- Upper shell of a hand-held teach pendant with keys and screen, used daily with gluey fingers.
- Datum: x from the middle, y from the plug end, z from the pendant's underside.
- Meets the lower shell at z 13: 205 long, 82 wide at the grip and 118 at the screen end.
- Lower shell's posts end at z 21.5, at x ±29, y 12 and x ±45, y 188; 2.9 mm tapping screws come up through them.
- Circuit board, top face z 21.6, held from below by 2.2 mm tapping screws at x ±15, y 22.5; x ±12, y 126.5; x ±30, y 190.
- Keys 12.5 x 9, 10.4 above the board: 4 x 7 at pitch 15 x 11.5 about y 68, and three at x 0 and ±22.5, y 116.
- Screen module 7.2 high, visible area 64 x 48 about y 158.
- The lower shell's socket seat, at the plug end, narrows from 36.4 wide at z 13 to 34.8 at its top, z 22.
- A 0.5 mm film lies on the face.
- 400 a year.

Thirty-one key openings, ten bosses and a curved outside would take long to machine, and a printed shell would need finishing every time. At 400 a year I accept a mould, and choose ABS for a tough, wipeable shell. Soapy water is safe on it; acetone, a common glue remover, dissolves it and must stay off.

The face lies at z 31 with a 2 mm wall. The screen module ends at 28.8, 0.2 mm below the inside. Keys end at 32, so they stand 0.5 mm above the film.

Key openings have 0.4 mm of play all round. That leaves bars only 1.7 mm wide between them at the face and 1.63 mm inside, the shell's weakest place; the film is cut out in the same way and adds little.

Bare, the keypad is not fit for gluey fingers: 0.4 mm stays open round every key, and glue that gets in can hold a key down. So I have each pendant delivered in a clear polyethylene bag, 0.05 mm thick and unbroken over keys and screen, tied round the cable. Spare bags come with it, and the bag is changed when it gets gluey. Silicone is no choice here: fingers carry traces of it to the work, and glue then holds badly.

Four bosses meet the lower shell's posts and six slimmer ones rest on the board. All taper by 1° to leave the tool. The key and screen openings have 1° too, widening toward the inside, because straight walls would drag on the steel; that takes only 0.035 mm off each side of a bar. The notch round the socket seat has flanks leaning 5°, so the mould halves shut there without rubbing. Inside, a 1.5 mm radius joins face and side walls.

CAD program (CadQuery, mm):

```python
"""Pendant front."""

import itertools
import math
import cadquery as cq


def pm(size, about=0):
    """The two places that lie a size to either side."""
    return (about - size, about + size)


def grid(*axes):
    """Every combination of the coordinates; each is one number or several."""
    return list(itertools.product(*[a if isinstance(a, (tuple, list)) else (a,) for a in axes]))


def row(count, pitch, about=0):
    return tuple(about + (k - (count - 1) / 2) * pitch for k in range(count))


BOARD_T = 1.6
PENDANT_PLAN = [(41, 0, 13), (41, 92, 45), (59, 128, 30), (59, 205, 16)]  # x, y, corner radius
PENDANT_SPLIT, PENDANT_H, PENDANT_WALL = 13, 31, 2
PENDANT_UPPER = [(PENDANT_SPLIT, 0), (20, 0.6), (27, 3.6), (PENDANT_H, 8)]  # z, inset
PENDANT_SCREWS, BOSSES_MEET = grid(pm(29), 12) + grid(pm(45), 188), 21.5
KEY_BOARD_Z, KEY_BOARD_SCREWS = 20, grid(pm(15), 22.5) + grid(pm(12), 126.5) + grid(pm(30), 190)
KEY, KEY_X, KEY_Y, TOP_KEYS = (12.5, 9), row(4, 15), row(7, 11.5, 68), grid(row(3, 22.5), 116)
SCREEN = (64, 48)
SCREEN_Y = 158
PORT_TAB = (36, 22)
PORT_NOTCH = (-1, 7)
PORT_GAP = 0.4
DRAFT = 1
PENDANT_FILLET, PORT_LEAN = 1.5, 5  # inside, between wall and floor; degrees on the flanks of the socket's seat and its notch


def mirrored(half):
    """A whole outline from its right half."""
    return half + [(-p[0], *p[1:]) for p in half[::-1] if p[0]]


def outline(points):
    """A closed wire through corners (x, y, radius)."""
    corners = [cq.Vector(x, y, 0) for x, y, _ in points]
    face = cq.Face.makeFromWires(cq.Wire.makePolygon(corners, close=True))
    for corner, (_, _, radius) in zip(corners, points):
        nearest = min(face.Vertices(), key=lambda v: (v.Center() - corner).Length)
        face = face.fillet2D(radius, [nearest])
    return face.outerWire()


def opening(size, radius, depth):
    """The room of a rounded opening below z = 0, which widens by the draft toward the inside."""
    lean = depth * math.tan(math.radians(DRAFT))
    sections = [
        outline(mirrored([(size[0] / 2 + wider, y, radius + wider) for y in pm(size[1] / 2 + wider)])).translate(cq.Vector(0, 0, z))
        for z, wider in ((-depth, lean), (0, 0))
    ]
    return cq.Solid.makeLoft(sections, True)


def window(size, radius, points, z, depth):
    """Openings that have their size at the points."""
    room = opening(size, radius, depth)
    return cq.Workplane("XY", origin=(0, 0, z)).pushPoints(points).eachpoint(lambda loc: room.moved(loc), True)


def pendant_plan(z, inset):
    return outline(mirrored(PENDANT_PLAN)).offset2D(-inset - 0.01, "arc")[0].translate(cq.Vector(0, 0, z))


def pendant_body(wall=0):
    """The upper half as a solid; with a wall, the room inside it."""
    body = cq.Workplane(obj=cq.Solid.makeLoft([pendant_plan(z, inset + 1.25 * wall) for z, inset in PENDANT_UPPER]))
    if wall:
        inside = cq.Workplane("XY", origin=(-70, -5, wall)).box(140, 220, PENDANT_H - 2 * wall, centered=False)
        body = body.intersect(inside).faces(">Z").edges().fillet(PENDANT_FILLET)
    return body


def port_notch():
    """The front's room for the socket's seat; core and cavity shut on its leaning flanks."""
    return (
        cq.Workplane("XY", origin=(0, sum(PORT_NOTCH) / 2, PENDANT_SPLIT))
        .rect(PORT_TAB[0] + 2 * PORT_GAP, PORT_NOTCH[1] - PORT_NOTCH[0])
        .extrude(PORT_TAB[1] + PORT_GAP - PENDANT_SPLIT, taper=PORT_LEAN)
    )


def bosses(points, d, tip, root):
    """Round bosses or their cores, which widen by the draft from tip to root."""
    height = abs(root - tip)
    cone = cq.Solid.makeCone(
        d / 2,
        d / 2 + height * math.tan(math.radians(DRAFT)),
        height,
        cq.Vector(0, 0, 0),
        cq.Vector(0, 0, 1 if root > tip else -1),
    )
    return cq.Workplane("XY", origin=(0, 0, tip)).pushPoints(points).eachpoint(lambda loc: cone.moved(loc), True)


KEYS = grid(KEY_X, KEY_Y) + TOP_KEYS

board_top = KEY_BOARD_Z + BOARD_T
part = pendant_body().cut(pendant_body(PENDANT_WALL)).cut(port_notch())
for points, z, d, pilot in ((PENDANT_SCREWS, BOSSES_MEET, 5.6, 2.1), (KEY_BOARD_SCREWS, board_top, 4.6, 1.5)):
    part = part.union(bosses(points, d, z, PENDANT_H - 1))
    part = part.cut(bosses(points, pilot, PENDANT_H - PENDANT_WALL, z))
part = part.cut(window(SCREEN, 1, [(0, SCREEN_Y)], PENDANT_H, PENDANT_WALL + 0.1))
part = part.cut(window((KEY[0] + 0.8, KEY[1] + 0.8), 1.5, KEYS, PENDANT_H, PENDANT_WALL + 0.1))

result = part
```
